Needed: 100 covers a year for the back of an overhead picking robot, to keep flour dust off two servo motors; no tool may cost over 8,000 euros. The datum is the midpoint between the motor axes, 185 mm apart, at the box's rear face. The motors are 100 mm square. Under each, a plug hangs 122 down and its lead loops to 166 down at about 200 back; the cover must slide off rearward past them. At the front it tucks under a lip 108 up and between side walls 362 apart, which all reach 10 back, and rests on three 6 mm pins, 12 long: one 76 up in the middle, two at ±165 and 89 down, each in a rubber grommet with a 9 mm groove. At the rear a metal plate of 256 × 156 mm, which the cover must slide over, its outer face 355 back and its middle 21 down, carries a filtered fan and sockets within 203 × 97 mm that stay accessible, a foam gasket round them that is squeezed to 4 mm, and four 8 mm bushes, 7 long, on 238 × 72 mm. Below, a 3 mm sheet on the box's rear face closes the cover's mouth; under each motor it has a tongue 104 wide, with vents for the fan's air, that ends 116 back in a lid reaching 189 down. Temperature may vary by 30 K.

This is a big hollow body with an undercut mouth. An injection tool for it would cost far more than allowed, so I have it rotationally moulded as a closed shell in a two-piece mould, then mill the openings. The material is flame-retardant polypropylene, 3 mm thick.

The body tapers from 358 mm wide at the mouth to 296 at the rear. A hood under each motor gives the lead room to turn back. Between the motors the top has a round-ended dip, 16 mm deep.

The front wall isn't cut away completely. It stays as a flange round a 314 × 172 mm opening, stiffens the mouth and holds the three grommets. A slot 108 mm wide under each motor lets the cover slide past the plugs. The sheet's tongue fills it but for a gap of 2 mm, where a little of the fan's air blows out; most leaves through the vents.

The rear window is 206 × 100 mm. Polypropylene grows about 1.1 mm over 238 mm in 30 K, so the holes for the 8 mm bushes are 10 mm.

CAD program (CadQuery, mm):

```python
"""Rear cover. Rotationally moulded as a shut shell of even wall, then opened at both ends.

The sizes below count depth from the box's front, 98 mm before the brief's datum, and height from the motor axes.
The solid's own origin lies 5 mm behind the datum and 21 mm below it, with z to the rear and y up.
"""

import math
import cadquery as cq

SHOULDER_X = 92.5
SIDES = (-1, 1)                               # left, right
BOX_BOTTOM = -101
WALL_T = 24
WALL_BACK = 98
BOTTOM_Z = BOX_BOTTOM + WALL_T / 2
REST_LOW_X = 165
REST_HIGH_Z = 76
BELLY_T = 3
BELLY_GAP = 2
COVER_FRONT, COVER_BACK, COVER_WALL, COVER_R, COVER_EDGE = WALL_BACK + BELLY_T + BELLY_GAP, 460, 3, 40, 20
COVER_MOUTH, COVER_END = (179, 105, -128), (148, 70, -112)     # half width, top and bottom
MOUTH_EDGE, MOUTH_OPENING, MOUTH_R = 6, (157, 66, -106), 18    # the front wall stays as a flange round this opening
GROMMET_HOLE = 9
KEEL_MOUTH, KEEL_END, KEEL_FROM, KEEL_BLEND = (42, -205), (26, -153), 216, 10   # half width and bottom of the cable hood under each motor
KEEL_SLOT = 108                               # lets the cover slide over the motors' plugs
SCOOP_W, SCOOP_Y, SCOOP_DEPTH, SCOOP_DRAFT, SCOOP_EDGE = 40, (128, 305), 16, 15, 7   # floor of the round-ended dip in the top
PANEL_Z = (COVER_END[1] + COVER_END[2]) / 2
PANEL_WINDOW = (206, 100)
PANEL_WINDOW_R = 12
COVER_SCREW_PITCH, COVER_HOLE = (238, 72), 10                  # the plastic has room to grow


def corners(pitch, centre=(0, 0)):
    return [(centre[0] + i * pitch[0] / 2, centre[1] + k * pitch[1] / 2) for i in SIDES for k in SIDES]


REST_PINS = [(0, REST_HIGH_Z), *[(s * REST_LOW_X, BOTTOM_Z) for s in SIDES]]
COVER_L = COVER_BACK - COVER_FRONT
COVER_SCREWS = corners(COVER_SCREW_PITCH)
COVER_TOP = cq.Plane(
    origin=(0, COVER_MOUTH[1] - PANEL_Z, 0),
    xDir=(1, 0, 0),
    normal=(0, COVER_L, COVER_MOUTH[1] - COVER_END[1]),
)
GROMMETS = [(x, z - PANEL_Z) for x, z in REST_PINS]


def tapering(mouth, end, heights):
    """Heights and sizes of sections of the cover's taper."""
    return [(z, [a + (b - a) * z / COVER_L for a, b in zip(mouth, end)]) for z in heights]


def scoop(inset):
    """The dip in the cover's top, between the two motors."""
    spread = inset * math.tan(math.radians(45 - SCOOP_DRAFT / 2))
    return (
        cq.Workplane(COVER_TOP)
        .workplane(offset=-SCOOP_DEPTH - inset)
        .center(0, COVER_FRONT - sum(SCOOP_Y) / 2)
        .slot2D(SCOOP_Y[1] - SCOOP_Y[0] + 2 * spread, SCOOP_W + 2 * spread, 90)
        .extrude(1.5 * SCOOP_DEPTH, taper=-SCOOP_DRAFT)
        .faces(cq.selectors.DirectionMinMaxSelector(COVER_TOP.zDir, False))
        .edges()
        .fillet(SCOOP_EDGE + inset)
    )


def cover_body(inset):
    """The cover's skin, or what lies inset within it: z runs back from its mouth, y is up from the connector plate's middle."""
    length = COVER_L - inset

    def keel_root(edge):
        """Whether the edge is where a keel's flat side meets the main body."""
        c = edge.Center()
        half, bottom = tapering(KEEL_MOUTH, KEEL_END, [c.z])[0][1]
        on_side = abs(abs(abs(c.x) - SHOULDER_X) - (half - inset)) < 0.1
        return edge.Length() > 2 * COVER_R and on_side and c.y > bottom + half - PANEL_Z + 1

    def scoop_rim(edge):
        """Whether the edge is part of the dip's outline in the top."""
        c = COVER_TOP.toLocalCoords(edge.Center())
        along = c.y - (COVER_FRONT - sum(SCOOP_Y) / 2)
        return abs(c.z + inset) < 0.5 and abs(c.x) < SCOOP_W and abs(along) < (SCOOP_Y[1] - SCOOP_Y[0]) / 2

    sections = [
        cq.Sketch()
        .push([(0, (top + bottom) / 2 - PANEL_Z)])
        .rect(2 * (half - inset), top - bottom - 2 * inset)
        .reset()
        .vertices()
        .fillet(COVER_R - inset)
        .moved(cq.Location((0, 0, z)))
        for z, (half, top, bottom) in tapering(COVER_MOUTH, COVER_END, (inset, length))
    ]
    body = cq.Workplane("XY").placeSketch(*sections).loft(ruled=True)
    for side in SIDES:
        sections = [
            cq.Sketch()
            .slot(-bottom - 2 * half, 2 * (half - inset), angle=90)
            .moved(cq.Location((side * SHOULDER_X, bottom / 2 - PANEL_Z, z)))
            for z, (half, bottom) in tapering(KEEL_MOUTH, KEEL_END, (inset, length))
        ]
        body = body.union(cq.Workplane("XY").placeSketch(*sections).loft(ruled=True))
    return (
        body.edges().filter(keel_root).fillet(KEEL_BLEND + inset)
        .faces(">Z").edges().fillet(COVER_EDGE - inset)
        .faces("<Z").edges().fillet(MOUTH_EDGE - inset)
        .cut(scoop(inset))
        .edges().filter(scoop_rim).fillet(SCOOP_EDGE - inset)
    )


def mouth_opening():
    half, top, bottom = MOUTH_OPENING
    return (
        cq.Sketch()
        .push([(0, (top + bottom) / 2 - PANEL_Z)])
        .rect(2 * half, top - bottom)
        .reset()
        .vertices()
        .fillet(MOUTH_R)
        .reset()
    )


panel_opening = (
    cq.Sketch()
    .rect(*PANEL_WINDOW)
    .vertices()
    .fillet(PANEL_WINDOW_R)
    .reset()
    .push(COVER_SCREWS)
    .circle(COVER_HOLE / 2)
    .reset()
)
front_openings = mouth_opening().push(GROMMETS).circle(GROMMET_HOLE / 2).reset()
keel_slots = (
    cq.Workplane("XZ")
    .pushPoints([(s * SHOULDER_X, 0) for s in SIDES])
    .rect(KEEL_SLOT, 2 * (KEEL_FROM - COVER_FRONT))
    .extrude(-KEEL_MOUTH[1])
)

cover = (
    cover_body(0)
    .cut(cover_body(COVER_WALL))
    .cut(cq.Workplane("XY", origin=(0, 0, COVER_L)).placeSketch(panel_opening).extrude(-2 * COVER_WALL))
    .cut(cq.Workplane("XY").placeSketch(front_openings).extrude(2 * COVER_WALL))
    .cut(keel_slots)
)

result = cover
```
